Background: a plastic cap closes the rear of a robot joint beside a fryer, and this seal lies between the two.

- It lies on the flat rim of a round barrel, cut at a slant of 15°. Across the slant the rim runs from 109.1 to 117.2 mm diameter; along it, everything is longer by 1 / cos 15°.
- The cap has a lip, 108.7 mm across at the rim, that passes through the seal.
- With the cap's screws tight, the gap between cap and rim is 1.4 mm.
- Only three small screws of about 200 N each close the gap.
- Frying oil, steam and splashes, IP54. The cap comes off for service.
- 4,000 a year.

Three screws give only 600 N for a seal about 360 mm long, so a solid rubber ring would bend the cap before it closed. Closed-cell nitrile foam is soft enough, does not soak up water and bears frying oil.

It is 2 mm thick when free. In the 1.4 mm gap it is squeezed by 30%, which also takes up some unevenness of a moulded cap on a cast rim.

The slanted cut makes the rim an ellipse, so the gasket is one too: 116 x 120.1 mm outside and 109.3 x 113.1 mm inside. Across the slant it clears the lip by 0.3 mm a side; at the rim's high end the lip touches it, which soft foam allows. It stays 0.6 mm inside the rim's outer edge. The band is about 3.4 mm wide. A flat shape like this is die-cut from sheet.

CAD program (CadQuery, mm):

```python
"""Shoulder cap gasket."""

import math
import cadquery as cq

HEX_WASHER = {3: (6, 0.6), 4: (8, 0.8)}  # ISO 10673 S, captive: diameter, thickness
SPANNER_GAP, CLAMP_RING = {3: 4.7, 4: 5}, {3: 4.4, 4: 5.8}  # an open spanner is 4 thick
SHELL_DRAFT = 1  # long walls of housings and caps
CREASE = 1  # step from barrel to collar
RIM_SLANT = 15
GASKET = 2  # closed-cell foam under each cap, free
SEAL_PLATE = 4  # as wide as its lip seal
POCKET_DEPTH = 12
WEB = 4

# Shoulder joint. Its frame: z along the axis toward the cap, x along the neck, the origin where the two meet.
d = 114  # collar and neck
out = 78  # to the output face
wall = 4.5
blend = 3  # neck into barrel
screw = 4  # thread of coupling and gear screws
gear_w = 24  # outer ring of its crossed roller bearing
hat = 3.5  # flange of its flexspline


def rise(length, angle):
    return length * math.tan(math.radians(angle))


r = d / 2
barrel_r = r + CREASE
engaged = screw + 2  # a coupling screw's thread
plate = engaged - HEX_WASHER[screw][1]  # keyhole plate
gap = SPANNER_GAP[screw]
clamp = CLAMP_RING[screw]
z_gear = plate + gap + clamp - out
z_hat = z_gear + gear_w
z_seat = z_hat + hat + SEAL_PLATE
z_web = z_seat + POCKET_DEPTH + WEB
z_rim = r + blend + 1 - rise(barrel_r, RIM_SLANT)


def room_r(z):
    """Inside radius of the barrel behind its web."""
    return barrel_r - wall + rise(z - z_web, SHELL_DRAFT)


def make_cap_gasket():
    """Lies on the slanted rim, round the cap's lip. Drawn at its free thickness"""
    slant = math.cos(math.radians(RIM_SLANT))
    outer, inner = barrel_r, room_r(z_rim) + 0.1
    return (
        cq.Workplane("XY")
        .ellipse(outer / slant, outer)
        .ellipse(inner / slant, inner)
        .extrude(GASKET)
    )


result = make_cap_gasket()
```
